A robotic mower needs a wall round its sides and tail that hides the chassis and keeps feet from the blades. Datum: x aft from the drive axle, y from the centre line, z up from the lawn.

- It rests on six chassis ears, top face z 145, with 4.3 mm holes at (142, ±150), (240, ±150) and (320, ±143).
- It is lowered over the closed chassis, which reaches y ±145.5 and x 370.3. Aft of x 304, above the ears, it reaches only y ±126.3.
- The upper housing's edge is at z 172.5 at x 125 and falls 0.115 mm per mm aft. Inside the housing, at x 320, there is room up to z 160 within y ±150. The seam should look thin and even.
- Tyres of 106 mm radius turn about x 0, z 106, from y 156 to 203.
- A tray at z 39 to 42, up to y ±192, fits inside.
- Lower edge 20 to 35 mm above the lawn from x 130 to 385.
- Overall width at most 460 mm.
- Knocks of 0.55 J; sun, rain and hosing.
- 30,000 a year.

The wall sees sun for years and small knocks, so I mould it in ASA, 3 mm thick. At 30,000 a year a tool with slides is justified.

The top has an opening 292 mm wide that ends at x 373. It passes the chassis with 0.5 mm at each side. What is left of the roof carries six bosses that stand on the ears and take 3.9 mm tapping screws from below, so no screw shows.

The centres of the rear two bosses lie 3 mm inside the opening's edge. With a straight edge, each would hang on the roof by a sharp neck 6 mm wide and 3 mm thick. Driving the screw can twist it with about 0.8 Nm: 800 / (3 × 6² / 6) = 44 MPa, and ASA yields at about 45. So the roof reaches in to y ±136 from x 312 to 328, 9.7 mm from the chassis, with a 0.8 mm radius round these two bosses. Each tongue is 16 mm wide, and the same twist loads it to 800 / (3 × 16² / 6) = 6 MPa.

The upper edge follows the housing's line 0.3 mm below it. The wheel arches have a radius of 123 mm, which leaves 17 mm round the tyres for wet grass. From x 130 to 385 the lower edge runs 23 to 31 mm above the lawn.

Each side has a scooped pocket and three raised ribs. The ribs and the arch edges can't be drawn vertically, so two side slides form them; the pocket's faces all lean upward, so it would draw either way. Inside corners between walls are rounded; the roots of the other four bosses are still sharp.

The model, in FreeCAD:

```python
"""Skirt."""

import math
import FreeCAD as App
import Part
from FreeCAD import Vector

WALL = 3
FIT_DRAFT = math.tan(math.radians(0.55))
COVE, ROOT = WALL / 2, 0.8  # the radius of an inside corner between two walls, and where a raised panel meets the wall or a rear boss the roof
SIDES = (-1, 1)
AXLE_Z = 106
BLEND = 7
ARCH = [(-87, 197), (-28, 222), (5, 223), (35, 220), (61, 211), (85, 194), (104, 176)]
SEAM_AT, SEAM_FALL, SEAM_GAP = (125, 172.5), 0.115, 0.3
SKIRT_TOP = [(96, 178), (150, 173), (235, 168), (315, 161), (353, 154), (382, 134), (385, 70)]
SKIRT_WAIST = [(96, 196), (150, 196), (235, 196), (315, 189), (363, 173), (394, 138), (400, 70)]
SKIRT_FOOT = [(96, 202), (150, 202), (235, 202), (315, 195), (366, 178), (398, 141), (405, 70)]
WAIST = [(80, 118), (150, 130), (235, 137), (410, 106)]  # x, z
LEDGE, TAIL_PANEL = [(90, 115), (279, 103), (322, 59), (430, 59)], [(154, 50), (138, 96)]  # (x, z) and (y, z)
SKIRT_HEM = [(100, 48), (112, 33), (129, 26), (196, 23), (207, 31), (330, 29), (385, 27), (398, 36), (440, 51)]
ARCH_R, PANEL_PROUD = 123, 2.5
VENTS, VENT_X, VENT_Z, VENT_PITCH = 3, (198, 288), 81, 8
RIM_Z = 145
SKIRT_SCREWS = [(x, s * y) for x, y in ((142, 150), (240, 150), (320, 143)) for s in SIDES]
FRONT = App.Placement(Vector(), App.Rotation(Vector(1, 1, 1), 120))  # profiles as (y, z), depth along x
SIDE = App.Placement(Vector(), App.Rotation(Vector(1, 0, 0), 90))  # profiles as (x, z), depth along -y


def both_sides(half):
    """A plan outline from its half at +y."""
    return [(p[0], -p[1], *p[2:]) for p in reversed(half) if p[1]] + list(half)


def solid(shape):
    """The solid in a shape, with its faces pointing outwards."""
    body = shape.Solids[0]
    if body.Volume < 0:
        body.reverse()
    return body


def outline(corners, inset=0, z=0):
    """A closed wire through corners (x, y, radius), drawn in by inset."""
    points = [Vector(c[0], c[1], z) for c in corners]
    hand = math.copysign(1, sum(a.cross(b).z for a, b in zip(points, points[1:] + points[:1])))
    runs = []
    for k, corner in enumerate(corners):
        u = (points[k] - points[k - 1]).normalize()
        v = (points[(k + 1) % len(points)] - points[k]).normalize()
        turn = math.atan2(u.cross(v).z, u.dot(v))
        p = points[k] + Vector(0, 0, hand).cross(u + v) * (inset / (1 + u.dot(v)))
        if len(corner) < 3 or not corner[2]:
            runs.append([p])
            continue
        r = max(corner[2] - inset * math.copysign(1, turn * hand), 0.4)
        leg = r * math.tan(abs(turn) / 2)
        runs.append([p - u * leg, p + (v - u).normalize() * (math.hypot(r, leg) - r), p + v * leg])
    edges = []
    for run, after in zip(runs, runs[1:] + runs[:1]):
        if len(run) > 1:
            edges.append(Part.Arc(*run).toShape())
        edges.append(Part.LineSegment(run[-1], after[0]).toShape())
    return Part.Wire(edges)


def blended(points, blends):
    """A closed wire through points in space, each corner eased over its blend."""
    runs = []
    for k, p in enumerate(points):
        legs = [points[k - 1] - p, points[(k + 1) % len(points)] - p]
        ends = [p + leg * (min(blends[k], 0.45 * leg.Length) / leg.Length) for leg in legs]
        runs.append([ends[0], p, ends[1]] if blends[k] else [p])
    edges = []
    for run, after in zip(runs, runs[1:] + runs[:1]):
        if len(run) > 1:
            curve = Part.BezierCurve()
            curve.setPoles(run)
            edges.append(curve.toShape())
        edges.append(Part.LineSegment(run[-1], after[0]).toShape())
    return Part.Wire(edges)


def loft(*wires):
    return solid(Part.makeLoft(list(wires), True, True))


def prism(corners, z0, z1, on=App.Placement(), inset=0):
    body = Part.Face(outline(corners, inset, z0)).extrude(Vector(0, 0, z1 - z0))
    return solid(body.transformed(on.toMatrix()))


def tapered(corners, *levels, on=App.Placement()):
    """An outline carried through levels of (z, inset): drafted walls, steps and chamfers."""
    body = loft(*[outline(corners, inset, z) for z, inset in levels])
    return solid(body.transformed(on.toMatrix()))


def turned(profile, at=(0, 0)):
    """A profile of (r, z) corners revolved about z."""
    wire = Part.makePolygon([Vector(r, 0, z) for r, z in profile + profile[:1]])
    body = Part.Face(wire).revolve(Vector(0, 0, 0), Vector(0, 0, 1), 360)
    body.translate(Vector(at[0], at[1], 0))
    return solid(body)


def pilot(d, mouth, end, at=(0, 0)):
    """The cored hole for a tapping screw, d across where the screw grips."""
    return turned([(0, mouth), (d / 2 + 4 * FIT_DRAFT, mouth), (d / 2 + (4 - abs(end - mouth)) * FIT_DRAFT, end), (0, end)], at)


def faceted(planes, inset, radius):
    """The convex body behind planes given as (point, outward normal), drawn in by inset, its edges rounded."""
    body = Part.makeBox(900, 800, 500, Vector(-300, -400, -100))
    for point, normal in planes:
        way = Vector(*normal).normalize()
        beyond = Part.makeBox(4000, 4000, 4000, Vector(-2000, -2000, 0))
        turn = App.Placement(Vector(*point) - way * inset, App.Rotation(Vector(0, 0, 1), way))
        body = solid(body.cut(beyond.transformed(turn.toMatrix())))
    return solid(body.makeFillet(max(radius - inset, 0.5), body.Edges))


def new_edges(combined, *shapes):
    """The edges of combined that lie on no edge of the shapes it was made from."""
    old = Part.Compound([e for shape in shapes for e in shape.Edges if not e.Degenerated])
    found = []
    for e in combined.Edges:
        if e.Degenerated:
            continue
        middle = e.valueAt((e.FirstParameter + e.LastParameter) / 2)
        if Part.Vertex(middle).distToShape(old)[0] > 1e-3:
            found.append(e)
    return found


def capped(walls, cap, radius):
    """What walls and cap have in common, rounded where they meet."""
    body = solid(walls.common(cap))
    return solid(body.makeFillet(radius, new_edges(body, walls, cap)))


def coved(body, radius, feature, where):
    """The body with a feature on it, rounded at its roots; where picks these by the box round each."""
    whole = solid(body.fuse(feature))
    roots = [root for root in new_edges(whole, body, feature) if where(root.BoundBox)]
    return solid(whole.makeFillet(radius, roots))


def cored(room, radius, *features):
    """A hollow with features left standing in it, rounded at their roots."""
    left = solid(room.cut(list(features)))
    return solid(left.makeFillet(radius, new_edges(left, room, *features)))


def eased(body, radius):
    """The body, rounded along the edges of its topmost face."""
    top = max(body.Faces, key=lambda face: face.CenterOfMass.z)
    return solid(body.makeFillet(radius, top.Edges))


def paired(shape):
    return [shape, solid(shape.mirror(Vector(0, 0, 0), Vector(0, 1, 0)))]


def along(rail, x):
    """A crease at x, its corners eased over BLEND to each side."""
    total = [0] * (len(rail[0]) - 1)
    for k in range(21):
        s = x + BLEND * (k / 10 - 1)
        a, b = next((pair for pair in zip(rail, rail[1:]) if s <= pair[1][0]), rail[-2:])
        total = [t + (u + (v - u) * (s - a[0]) / (b[0] - a[0])) / 21 for t, u, v in zip(total, a[1:], b[1:])]
    return total


def seam_z(x):
    return SEAM_AT[1] - SEAM_FALL * (x - SEAM_AT[0])


def skirt_ring(plan, inset, height):
    flat = [Vector(p[0], p[1], 0) for p in both_sides(plan[::-1])]
    ways = [(flat[min(k + 1, len(flat) - 1)] - flat[max(k - 1, 0)]).normalize() for k in range(len(flat))]
    points = [p + Vector(0, 0, 1).cross(way) * inset for p, way in zip(flat, ways)]
    return blended([Vector(p.x, p.y, height(p.x)) for p in points], [0] + [40] * (len(points) - 2) + [0])


def skirt_form(depth):
    """At the depth of its wall it is the hollow, whose corners are rounded."""
    body = loft(skirt_ring(SKIRT_TOP, 0.55 * depth, lambda x: seam_z(x) - SEAM_GAP - depth),
                skirt_ring(SKIRT_WAIST, depth, lambda x: along(WAIST, x)[0] - 0.4 * depth),
                skirt_ring(SKIRT_FOOT, depth, lambda x: 15 - depth))
    below_ledge = prism([*[(*p, 8) for p in LEDGE[1:-1]], LEDGE[-1], (LEDGE[-1][0], 0), (LEDGE[0][0], 0), LEDGE[0]], -260, 260, SIDE, depth)
    (wide, low), (narrow, high) = TAIL_PANEL
    tail = prism([(-wide, low), (wide, low), (narrow, high, 8), (-narrow, high, 8)], 350, 420, FRONT, depth)
    panel = loft(skirt_ring(SKIRT_WAIST, depth - PANEL_PROUD, lambda x: 125),
                 skirt_ring(SKIRT_FOOT, depth - PANEL_PROUD, lambda x: 17 - depth))
    pocket = faceted([((180, 179, 130), (0, -1, -0.06)), ((152, 179, 132), (-0.07, -0.85, -1)), ((152, 178, 132), (-0.62, -0.78, -0.1)), ((199, 179, 128), (0.53, -0.85, -0.06)),
                      ((0, 240, 0), (0, 1, 0)), ((0, 0, 200), (0, 0, 1))], -depth, 4)
    if depth < WALL:
        proud = solid(panel.common(solid(below_ledge.fuse(tail))))
        body = coved(body, ROOT, proud, lambda box: box.ZMin > LEDGE[-1][1] - 10 and box.XMax > SKIRT_WAIST[0][0] + 1)
        return solid(body.cut(paired(pocket)))
    waist = [e for e in body.Edges if WAIST[-1][1] - WALL < e.BoundBox.ZMin and e.BoundBox.ZMax < WAIST[2][1] and e.BoundBox.XMax > SKIRT_WAIST[0][0] + 1]
    room = eased(solid(body.makeFillet(WALL, waist)), COVE)
    room = solid(room.fuse([capped(panel, below_ledge, COVE), capped(panel, tail, COVE)]))
    return cored(room, COVE, *paired(pocket))


def under_skirt():
    return prism([(80, 0), (80, SKIRT_HEM[0][1]), SKIRT_HEM[0], *[(*p, 8) for p in SKIRT_HEM[1:-1]], SKIRT_HEM[-1], (SKIRT_HEM[-1][0], 0)], -260, 260, SIDE)


def skirt_mouth():
    """The opening for the chassis; a tongue of the roof reaches into it round each rear boss."""
    tongue = [(328, 146, 2), (328, 136, 2), (312, 136, 2), (312, 146, 2)]
    return prism(both_sides([(373, 146, 35), *tongue, (60, 146)]), 125, 200)


def wheel_arch():
    arch = Part.makeCylinder(ARCH_R, 520, Vector(0, -260, AXLE_Z), Vector(0, 1, 0))
    arch.rotate(Vector(0, 0, AXLE_Z), Vector(0, 1, 0), 180)  # keeps the cylinder's seam clear of the skirt
    return [arch, Part.makeBox(ARCH[-1][0], 520, 200, Vector(0, -260, 0))]


def vent_ribs():
    """Three raised ribs that follow the skirt's side."""
    skin = loft(skirt_ring(SKIRT_WAIST, -PANEL_PROUD - 1.4, lambda x: 125),
                skirt_ring(SKIRT_FOOT, -PANEL_PROUD - 1.4, lambda x: 17))
    ribs = []
    for k in range(VENTS):
        z, end = VENT_Z - k * VENT_PITCH, VENT_X[1] + 7 * k
        rib = tapered([(VENT_X[0], z - 2.2, 1), (end + 2, z - 6.2, 1), (end - 2, z - 1.8, 1), (VENT_X[0], z + 2.2, 1)], (190, -0.3), (210, 0.3), on=SIDE)
        ribs += paired(solid(rib.common(skin)))
    return ribs


skirt = solid(skirt_form(0).fuse(vent_ribs()))
# The hem and the arch are trimmed first, so that the hollow runs out through every open side
skirt = solid(skirt.cut([under_skirt(), *wheel_arch()]))
skirt = solid(skirt.cut(skirt_form(WALL)))
skirt = solid(skirt.cut(skirt_mouth()))
bosses = []
for x, y in SKIRT_SCREWS:
    top = seam_z(x) - 1.5
    bosses.append(turned([(0, RIM_Z), (4, RIM_Z), (4.35, top), (4.1, max(top + 1, RIM_Z + 14)), (0, max(top + 1, RIM_Z + 14))], (x, y)))
skirt = skirt.fuse(bosses).removeSplitter()
rear = SKIRT_SCREWS[-1][0]
boxes = [(edge, edge.BoundBox) for edge in skirt.Edges]
# The roots of the rear bosses, over and under the roof
skirt = skirt.makeFillet(ROOT, [edge for edge, box in boxes if rear - 5 < box.XMin and box.XMax < rear + 5 and RIM_Z + 0.5 < box.ZMin and box.ZMax < RIM_Z + 7])
skirt = skirt.cut([pilot(3.1, RIM_Z, max(seam_z(x) - 3, RIM_Z + 11.5), (x, y)) for x, y in SKIRT_SCREWS])

result = skirt
Part.show(result)
```
